A pushrod runs along a model helicopter's boom, and its movement has to be turned through a right angle to slide the tail's pitch control in and out. Take the pivot as the datum: an upright M2 screw with a brass bush, 2.96 mm across, that leaves 7.1 mm of height for the part.

The pitch control presents a 4.8 mm ball 20 mm behind the pivot, with its centre 1.6 mm above the lower end of that height. It moves up to 5.7 mm to the right and 4.1 mm to the left across the boom, and must be free to swivel and slide up and down in its hold. It hangs 11.5 mm below the tail shaft, on a ring that is free to turn about that shaft, so it can also give way along the boom. The pushrod's ball sits 13 mm to the left of the pivot, on an M2 screw, with its centre 3 mm below the part. A stalled servo pushes there with 86 N. Any play shows up as a wagging tail.

Play is the enemy, and most of it comes from a lever that rocks on a short pivot, because the pushrod pulls below the plate. The hub is therefore 7 mm long, though the arms are only 3 mm thick.

Stalled, 86 N on the 13 mm arm becomes 56 N at 20 mm. Both arms taper from 6.4 mm at the hub, where the long one sees about 55 MPa. That is light work for 6061 aluminium.

The arm swings in an arc, which draws the slider's ball forward by up to 0.8 mm. The ball's ring turns about 4° round the tail shaft to follow; that tilts the ball and lifts it by 0.03 mm, so it isn't clamped. It runs in a plain round hole of 4.85 mm, with a 1.1 mm wall around it, where it can slide and swivel. The short arm has an M2 thread for the pushrod's ball. The piece is milled from a block in two set-ups, hub side first, and tapped in a jig.

The model, in CadQuery:

```python
"""Bellcrank. The cup at -x takes the slider's ball; the pushrod's ball hangs under the short arm, and the long hub keeps it from rocking the crank."""

import math
import cadquery as cq

BALL_D = 4.8
PLAY = 0.05
BUSH_D = 3
LEVER_THICK = 3
LEVER_HUB = (6, 7)
SLIDER_Y = -22.5
SLIDER_BALL = 3
CRANK_PIVOT, CRANK_ARM = (20, SLIDER_Y - SLIDER_BALL), 13
CRANK_TAP = 2


def lever(ends):
    """A tapered lever between two round ends (centre, radius)."""
    (a, ra), (b, rb) = [(cq.Vector(*centre, 0), r) for centre, r in ends]
    lean = math.acos((ra - rb) / (b - a).Length)
    along = (b - a).normalized()
    across = cq.Vector(-along.y, along.x, 0)
    left = along * math.cos(lean) + across * math.sin(lean)
    right = along * math.cos(lean) - across * math.sin(lean)
    a_left, a_right = a + left * ra, a + right * ra
    b_left, b_right = b + left * rb, b + right * rb
    return (
        cq.Workplane("XY")
        .moveTo(a_left.x, a_left.y)
        .lineTo(b_left.x, b_left.y)
        .threePointArc(b + along * rb, b_right)
        .lineTo(a_right.x, a_right.y)
        .threePointArc(a - along * ra, a_left)
        .close()
        .extrude(LEVER_THICK)
    )


cup = cq.Workplane("XY").center(-CRANK_PIVOT[0], 0).circle(BALL_D / 2 + 1.1).extrude(LEVER_THICK)
hub = cq.Workplane("XY").circle(LEVER_HUB[0] / 2).extrude(LEVER_HUB[1])

crank = (
    lever([((0, 0), 3.2), ((-CRANK_PIVOT[0], 0), 1.6)])
    .union(lever([((0, 0), 3.2), ((0, CRANK_ARM), 2.3)]))
    .union(cup)
    .edges("|Z")
    .filter(lambda e: e.Center().x < -CRANK_PIVOT[0] / 2 or min(-e.Center().x, e.Center().y) > 2)
    .fillet(2)
    .union(hub)
)

crank = (
    crank.faces(">Z")
    .workplane(origin=(0, 0, 0))
    .hole(BUSH_D)
    .pushPoints([(-CRANK_PIVOT[0], 0)])
    .hole(BALL_D + PLAY)
    .pushPoints([(0, CRANK_ARM)])
    .hole(CRANK_TAP)
)

result = crank
```
